Five electric leads and a fuel hose hang in slack loops between a mower's frame and its engine deck, which moves up and down by 90 mm, and this piece holds them at the deck's end so that no movement reaches their terminals. The engine bed is of 4 mm steel, bent down 70 mm at its left side with an outside radius of 8 mm. From its upper left edge as datum, taken as sharp, the lines rise in one row, 6 to 76 mm outward and 14 mm apart, and are to be held 56 mm up, against a face 150 mm forward of the bed's rear end; four are 8 mm thick and two 5 mm. The engine shakes it at 50 Hz, and a snagged lead may pull with 50 N; oil, chaff and rain reach it, and 500 are made a year.

Ties are the simplest hold for lines of two thicknesses, so the bracket only has to offer bars to tie to. Seven windows, 6 mm wide and 8 mm high, leave six bars of 8 mm between them at the 14 mm pitch, one behind each line. A tie passes the windows beside its bar and can't slide along the row.

The piece is flat, laser cut from 4 mm S235, as thick as the bed it's welded to, and coated with the deck. Its foot hooks over the bed's edge: 26 mm along the top and 40 mm down the side. That sets its height and reach without a jig, and gives two welds at an angle to each other. Nothing on the bed sets its place along the edge, so a 150 mm stop from the bed's rear end has to do that while it's tacked.

The underside slopes up from the lower weld to the outer end, so the plate is deepest at the root. A pull of 50 N along the machine on the outermost bar bends the root by 50 × 76 = 3,800 N mm; the 66 mm of plate above the bed, less 8 mm of window, gives 155 mm³, or 25 N/mm².

The model, in CadQuery:

```python
"""Lead bracket."""

import cadquery as cq

BED_T = 4
BED_LEFT = 140
BED_TOP = 242
LEAD_Z = 298
LEAD_PITCH = 14
LEAD_BAR = 8
LEAD_XS = (146, 160, 174, 188, 202, 216)


def make_lead_bracket():
    """It sits on the bed's upper left edge, which lies at x = 140, z = 242, with x outward and z up; a tie goes round each bar between its windows."""
    inner, outer = BED_LEFT - 26, LEAD_XS[-1] + 16
    return (
        cq.Workplane("XZ")
        .polyline([
            (BED_LEFT, BED_TOP - 40),
            (BED_LEFT + 8, BED_TOP - 40),
            (outer, LEAD_Z - 14),
            (outer, LEAD_Z + 10),
            (inner + 14, LEAD_Z + 10),
            (inner, BED_TOP + 8),
            (inner, BED_TOP),
            (BED_LEFT, BED_TOP),
        ])
        .close()
        .pushPoints([(x + LEAD_PITCH / 2, LEAD_Z) for x in (LEAD_XS[0] - LEAD_PITCH, *LEAD_XS)])
        .rect(LEAD_PITCH - LEAD_BAR, 8)
        .extrude(BED_T / 2, both=True)
    )


result = make_lead_bracket()
```
